Between each lift motor of a drone and its nylon pod we want a part that keeps the motor's heat and pressure from marking the nylon. There are four per aircraft, 96 a year.

Datum: the motor's axis. The motor's base is 40 mm across, open between four arms, with four M3 threads on a 25 mm circle, at 45° to the x and y axes. The shaft's end needs a 9 mm opening in the middle. The motor's 5 mm lead leaves it 13 mm from the axis, runs towards +y and stands 1 mm proud of the base's mounting face. The pod's round recess is 49 mm across. Thrust presses the motor into the pod with 36 N, and the torque peaks at 0.7 N m.

Nylon conducts heat badly, so a hot motor arm would soften the spot under it. A metal disc spreads both heat and pressure over the pod's roof. Aluminium 6061-T6 conducts well and is light enough to sit four times at the ends of the booms. The disc is 2 mm thick, laser-cut, tumbled and anodised.

It is 46 mm across. That covers the base's four arms and leaves 1.5 mm all round in the recess. The 9 mm centre hole and the four 3.4 mm screw holes follow the motor.

A slot 9 mm wide runs in from the rim to 10.5 mm from the axis, so the lead passes without touching an edge. It leaves 4.6 mm of metal beside the two nearest screw holes.

The model, in CadQuery:

```python
"""Motor plate."""

import math
import cadquery as cq

CLEAR = {2: 2.2, 3: 3.4, 4: 4.5, 5: 5.3}  # clearance holes
PLATE_D, PLATE_T = 46, 2  # spreads the motor's heat and load
MOTOR_PCD, MOTOR_OPENING = 25, 9  # four M3, as on all 41 mm outrunners
MOTOR_HOLES = [(x * MOTOR_PCD / math.sqrt(8), y * MOTOR_PCD / math.sqrt(8)) for x in (-1, 1) for y in (-1, 1)]

plate = (
    cq.Workplane("XY")
    .circle(PLATE_D / 2)
    .circle(MOTOR_OPENING / 2)
    .pushPoints(MOTOR_HOLES)
    .circle(CLEAR[3] / 2)
    .extrude(PLATE_T)
)
leads = cq.Workplane("XY").center(0, PLATE_D / 2).slot2D(25, 9, 90).extrude(PLATE_T)  # the leads

result = plate.cut(leads)
```
